- Carries one rear swivel caster of an indoor towing robot and passes its load into the frame.
- Datum: the swivel axis; x rearward, y outward.
- Below: the caster's plate, 80 mm along x by 100 mm along y and 4 mm thick, held by four M8 × 12 screws from below, through 9 mm holes at 60 × 80 mm.
- Above: a 6 mm upright rail from y = −14 to −8 stands on the pad between x = −74 and 35.
- Inboard: an upright frame wall with its outer face at y = −142.5 and its rear end at x = −30.
- Load: 1.3 kN upward at the wheel's contact, which swings round the axis at 40 mm.
- Dry indoor use; 2,000 a year.

The caster pushes up outboard of the rail, so the pad is a lever: it bears on the rail and is held up at the frame wall. One flat plate of S235, laser-cut and welded to both, does this without a bend.

With the wheel swung outward, the load is 48 mm from the rail's outer face: 1,300 × 48 = 62 N m. Counting only the 86 mm width behind the caster, 8 mm of plate sees about 68 MPa. The same 8 mm gives each M8 screw a full diameter of thread once it has passed the 4 mm caster plate, so no nuts are needed above.

The pad stands at least 3 mm past the caster plate all round. From there a 48 mm wide tongue runs inboard to the wall and stops 2 mm short of the wall's end. The threads are tapped after welding, so heat and spatter cannot spoil them. Their holes are laser-cut before it and can shift a little with the plate; the caster plate's 9 mm holes leave 0.5 mm round each screw for that.

CAD program (OpenSCAD, mm):

```openscad
// Rear caster pad. About the swivel axis: x rearward, y outward.

$fn = 96;
eps = 0.01;

PLATE_T = 4;
TUNNEL_Y = 41.5;
TUNNEL_X1 = 270;
WEB_X = 226;
CASTER_X = 300;
CASTER_Y = 188;
CASTER_PLATE = [80, 100, 4];
CASTER_HOLES = [60, 80];
PAD_T = 8;

function unit(v) = v / norm(v);
function xy(p) = [p[0], p[1]];

// The arc that rounds corner p, between its neighbours a and b
function corner(a, p, b, r) =
    let (
        u = unit(a - p),
        v = unit(b - p),
        half = acos(u * v) / 2,
        centre = p + unit(u + v) * r / sin(half),
        start = p + u * r / tan(half) - centre,
        a0 = atan2(start[1], start[0]),
        sweep = sign(cross(-u, v)) * (180 - 2 * half),
        steps = ceil(abs(sweep) * $fn / 360)
    )
    [for (i = [0 : steps])
        let (t = a0 + sweep * i / steps)
        centre + r * [cos(t), sin(t)]];

// A polygon with rounded corners; a third number is that corner's own radius.
module outline(points, radius = 0) {
    n = len(points);
    polygon([
        for (i = [0 : n - 1])
            let (
                p = points[i],
                r = len(p) > 2 ? p[2] : radius,
                a = xy(points[(i + n - 1) % n]),
                b = xy(points[(i + 1) % n])
            )
            each (r > 0 ? corner(a, xy(p), b, r) : [xy(p)])
    ]);
}

module caster_pad(points) {
    difference() {
        linear_extrude(height = PAD_T, center = true)
            outline(points);
        for (sx = [-1, 1], sy = [-1, 1])
            translate([sx * CASTER_HOLES[0] / 2, sy * CASTER_HOLES[1] / 2, 0])
                cylinder(h = PAD_T + 2 * eps, d = 8, center = true); // M8
    }
}

wall = TUNNEL_Y + PLATE_T - CASTER_Y;
web = WEB_X - CASTER_X - 6;
x = CASTER_PLATE[0] / 2 + 3;
y = CASTER_PLATE[1] / 2 + 3;

caster_pad([
    [web, wall],
    [TUNNEL_X1 - CASTER_X - 2, wall],
    [TUNNEL_X1 - CASTER_X - 2, wall + 40, 6],
    [x, -y - 6, 10],
    [x, y, 10],
    [-x, y, 10],
    [web, 8, 10]
]);
```
